Each arm assembly of a slab lifter slides along the main beam on a square post, and a hand-lifted latch locks it. I need the piece that closes the post's upper end and holds the latch.

The post is 75 mm square with corners of radius 9 mm, and ends 14 mm above the beam's top face. The latch screws in by an M16 x 1.5 stud whose first 3.15 mm are a plain neck. Below its shoulder the latch's fixed nose reaches down 20.5 mm and its pin 29 mm. The nose must not touch the beam, yet the pin must fill the beam's 6 mm wall. On its way the stud passes a 17 mm hole in a web, on the post's centre line.

The beam stays level while the slab is tilted, so the latch holds no slab weight, only pushes by hand of roughly 120 N. The place is wet and gritty. Quantity: 600 a year, two per lifter.

The thickness of this plate sets how deep the latch reaches. To keep the nose off the beam, the shoulder must be more than 20.5 mm above it. For the pin to fill the 6 mm wall, it must be no more than 23 mm above. With the post ending at 14 mm, the plate may be 6.5 to 9 mm thick. Plate of 7.94 mm leaves 1.4 mm under the nose, and the pin goes 1 mm past the wall.

The M16 x 1.5 thread runs right through. Less the stud's neck, (7.94 − 3.15) / 1.5 gives about three turns, enough for a latch that only resists a push by hand. The thread is central, because the stud has just 0.5 mm all round in the web's hole.

The outline repeats the post, 75 mm square with 9 mm corners, and is laser-cut from S355, which welds to it. The upper edge is rounded to 4 mm, as the operator's hand reaches over it for the latch.

CAD program (CadQuery, mm):

```python
"""Post top."""

import cadquery as cq

PLATE_8 = 7.94
POST = 75
POST_R = 9
POST_EDGE_R = 4
LATCH_THREAD = 16

thickness = PLATE_8

result = (
    cq.Workplane("XY")
    .rect(POST, POST)
    .extrude(thickness)
    .edges("|Z")
    .fillet(POST_R)
    .faces(">Z")
    .edges()
    .fillet(POST_EDGE_R)
    .cut(cq.Workplane("XY").circle(LATCH_THREAD / 2).extrude(thickness))
)
```
